Two cast covers close the belt rooms on either side of a robot's wrist. Each joint needs a gasket against cement dust. Coordinates are from the wrist's bending axis, x forward, z up.

- Both joints have one outline, symmetric about x. Its upper half has corners at (−228, 0), radius 300; (−226, 59), radius 42; and (−50, 70), radius 300. It then runs tangent into a round nose of radius 67 about the axis.
- The cover's rim is 4 mm wide, with lugs 12 mm wide at the joint round its M4 screws at (−154, ±54), (−60, ±59) and (40, ±41).
- Both faces are machined, and the screws draw them to 0.85 mm apart.
- Belts run inside; the gasket must not reach them.
- The covers come off for service.
- 1,200 a year.

The faces are machined flat, so a thin, firm sheet is enough. NBR of 1 mm is squeezed to the 0.85 mm gap, by 15 %. At 1,200 a year a steel-rule die cuts outline, inside and holes in one stroke, and one die serves both sides because both joints have one outline.

The strip is 5 mm wide, 1 mm more than the cover's rim, so the rim stays on rubber if the gasket lies slightly off. It follows the outer edge, which keeps the middle open for the belts.

At each screw a 14 mm lug stands in from the strip, 1 mm larger all round than the cover's own lug. The screws then press on rubber all round. Their 4.5 mm holes also hold the gasket in place while the cover goes on. It is one piece, with no joints at which dust could enter.

The part in CadQuery (millimetres):

```python
"""Wrist gasket, drawn flat: y here is the wrist's z, and the thickness runs along z."""

import math
import cadquery as cq


def polar(radius, angle):
    return radius * math.cos(math.radians(angle)), radius * math.sin(math.radians(angle))


GASKET = 1
FORK_NOSE = 67
FORK_SIDE = [(-228, 0, 300), (-226, 59, 42), (-50, 70, 300)]  # upper half; the nose is round
COVER_WALL = 4
COVER_SCREWS = [(x, z * side) for x, z in ((-154, 54), (-60, 59), (40, 41)) for side in (-1, 1)]
CLEARANCE = 4.5  # M4
PAD = 14


def both_halves(upper):
    """The corners of an outline that is symmetric about x."""
    return [*upper, *[(x, -y, *radius) for x, y, *radius in upper[::-1] if y]]


def tangent(point, centre, radius, side):
    """Where a line from the point touches the circle."""
    dx, dy = point[0] - centre[0], point[1] - centre[1]
    x, y = polar(radius, math.degrees(math.atan2(dy, dx) + side * math.acos(radius / math.hypot(dx, dy))))
    return centre[0] + x, centre[1] + y


def rounding(before, corner, after):
    """The start, middle and end of the arc that rounds a corner (x, y, radius)."""
    tip, radius = cq.Vector(*corner[:2]), corner[2]
    back = (cq.Vector(*before[:2]) - tip).normalized()
    ahead = (cq.Vector(*after[:2]) - tip).normalized()
    half = back.getAngle(ahead) / 2
    reach = radius / math.tan(half)
    middle = tip + (back + ahead).normalized() * (radius / math.sin(half) - radius)
    return [(p.x, p.y) for p in (tip + back * reach, middle, tip + ahead * reach)]


def fork_outline():
    nose = tangent(FORK_SIDE[-1], (0, 0), FORK_NOSE, -1)
    corners = both_halves([nose, *FORK_SIDE[::-1]])
    face = cq.Workplane("XY").moveTo(*corners[-1]).threePointArc((FORK_NOSE, 0), nose)
    for before, corner, after in zip(corners, corners[1:], corners[2:]):
        start, middle, end = rounding(before, corner, after)
        face = face.lineTo(*start).threePointArc(middle, end)
    return face.close()


def closest_point(edges, point):
    """The point of the outline's lines and arcs that is nearest to the given one."""
    edge = min(edges, key=lambda e: e.distance(cq.Vertex.makeVertex(*point.toTuple())))
    if edge.geomType() == "CIRCLE":
        centre = edge.arcCenter()
        return centre + (point - centre).normalized() * edge.radius()
    start, along = edge.startPoint(), edge.tangentAt(0)
    return start + along * (point - start).dot(along)


width = COVER_WALL + 1
thickness = GASKET

plate = fork_outline().extrude(thickness)
outline = plate.faces("<Z").edges().vals()

inside = fork_outline().offset2D(-width).extrude(thickness)
for x, y in COVER_SCREWS:
    screw = cq.Vector(x, y, 0)
    edge_point = closest_point(outline, screw)
    reach = screw - edge_point
    pad = (
        cq.Workplane("XY", origin=edge_point.toTuple())
        .slot2D(2 * reach.Length + PAD, PAD, math.degrees(math.atan2(reach.y, reach.x)))
        .extrude(thickness)
    )
    inside = inside.cut(pad)

result = (
    plate.cut(inside)
    .faces(">Z")
    .workplane(origin=(0, 0, 0))
    .pushPoints(COVER_SCREWS)
    .hole(CLEARANCE)
)
```
